- Driving gear on the crank shaft of a hand-turned honey extractor; 1,500 a year.
- Datum: the plane across the crank shaft that contains the pinion's axis.
- Mating pinion: 7 teeth, normal module 2, pressure angle 20 degrees, left-handed helix of 60 degrees, pitch diameter 28 mm. It stands upright, at 90 degrees to the crank shaft and 38.4 mm away, and must turn three times as fast.
- The shaft is 14 mm thick, with a 5 mm cross hole 9.9 mm from the datum for a spring pin 24 mm long.
- The flanges of two bronze bushes, 26 mm across, face the part at 5.2 mm on one side of the datum and 15 mm on the pin's side. They take its end thrust.
- The housing leaves a round space of 54 mm.
- Peak torque 25.5 Nm, end thrust about 600 N, up to 100 rpm.
- Food-grade grease.

With a 3:1 ratio the wheel needs 21 teeth, and its helix must make up the right angle: 30 degrees, left-handed. The pitch diameter follows as 2 x 21 / cos 30° = 48.5 mm and the tip diameter as 52.5 mm, just inside the space.

At the pitch circle 25.5 Nm is 1,050 N, carried at a point, since the shafts cross. I therefore use 16MnCr5: turned, hobbed and cross-drilled while soft, then case-hardened, with the 14 mm bore ground last.

The teeth are 10 mm wide, centred on the pinion. On the pin's side a hub 24 mm thick and 9.8 mm long fills the space up to the bush, so wheel and hub run between the two flanges with 0.2 mm at each end and no extra washers. The pin passes through the middle of the hub, clear of the teeth, with 5 mm of wall round the shaft. It carries 25.5 / 0.014 = 1.8 kN on each side. A 0.8 mm fillet eases the step to the hub.

The part in FreeCAD (millimetres):

```python
"""Gear wheel."""

from math import acos, atan, cos, degrees, pi, radians, sin, tan
import FreeCAD as App
import Part
from FreeCAD import Vector

CRANK_PIN_D = 5
MODULE = 2
PRESSURE_ANGLE = 20
BACKLASH = 0.15
WHEEL_TEETH, WHEEL_HELIX, WHEEL_W, WHEEL_HUB_D, WHEEL_HUB_L, WHEEL_FILLET = 21, 30, 10, 24, 9.8, 0.8
WHEEL_PIN_X = (WHEEL_W + WHEEL_HUB_L) / 2
SHAFT_D = 14


def slope(angle):
    return tan(radians(angle))


def polar(radius, angle):
    return Vector(radius * cos(radians(angle)), radius * sin(radians(angle)), 0)


def tooth_angle(teeth, helix, radius):
    """Half the angle that an involute tooth takes up at this radius."""
    r, pressure = MODULE * teeth / cos(radians(helix)) / 2, atan(slope(PRESSURE_ANGLE) / cos(radians(helix)))
    roll = acos(r * cos(pressure) / radius)
    return degrees(pi / 2 / teeth - BACKLASH / 4 / r + tan(pressure) - pressure - tan(roll) + roll)


def spline(points):
    curve = Part.BSplineCurve()
    curve.interpolate(points)
    return curve


def helical_teeth(teeth, helix, width, phase):
    """Left-handed teeth from z = -width / 2 to width / 2; in the middle plane one stands at the angle phase."""
    r = MODULE * teeth / cos(radians(helix)) / 2
    root, tip, twist = r - 1.25 * MODULE, r + MODULE, -degrees(width * slope(helix) / r)
    start = max(root, r * cos(atan(slope(PRESSURE_ANGLE) / cos(radians(helix)))) + 0.001)
    radii = [start + (tip - start) * k / 4 for k in range(5)]
    foot, pitch = tooth_angle(teeth, helix, start), 360 / teeth
    first = phase - twist / 2

    section = []
    for k in range(teeth):
        middle = first + k * pitch
        low, high = [
            [polar(radius, middle + side * tooth_angle(teeth, helix, radius)) for radius in radii] for side in (-1, 1)
        ]
        section += [
            Part.LineSegment(polar(root, middle - foot), low[0]),
            spline(low),
            Part.Arc(low[-1], polar(tip, middle), high[-1]),
            spline(high[::-1]),
            Part.LineSegment(high[0], polar(root, middle + foot)),
            Part.Arc(
                polar(root, middle + foot), polar(root, middle + pitch / 2), polar(root, middle + pitch - foot)
            ),
        ]

    # a straight sweep, turned by a left-handed helix
    spine = Part.Wire([Part.makeLine(Vector(0, 0, 0), Vector(0, 0, width))])
    guide = Part.makeHelix(360 / abs(twist) * width, width, 1, 0, True)
    sweep = Part.BRepOffsetAPI.MakePipeShell(spine)
    sweep.setAuxiliarySpine(guide, True, 0)
    sweep.add(Part.Wire([curve.toShape() for curve in section]))
    sweep.build()
    sweep.makeSolid()
    return sweep.shape().translated(Vector(0, 0, -width / 2))


hub = Part.makeCylinder(WHEEL_HUB_D / 2, WHEEL_HUB_L, Vector(0, 0, WHEEL_W / 2))
pin_hole = Part.makeCylinder(
    CRANK_PIN_D / 2, 2 * WHEEL_HUB_D, Vector(-WHEEL_HUB_D, 0, WHEEL_PIN_X), Vector(1, 0, 0)
)
bore = Part.makeCylinder(SHAFT_D / 2, WHEEL_W + WHEEL_HUB_L, Vector(0, 0, -WHEEL_W / 2))

wheel = helical_teeth(WHEEL_TEETH, WHEEL_HELIX, WHEEL_W, 0).fuse(hub)
# the circle where the hub meets the teeth
corner = min(wheel.Edges, key=lambda edge: edge.CenterOfMass.distanceToPoint(Vector(0, 0, WHEEL_W / 2)))
wheel = wheel.makeFillet(WHEEL_FILLET, [corner]).cut(bore).cut(pin_hole)

result = wheel
Part.show(result)
```
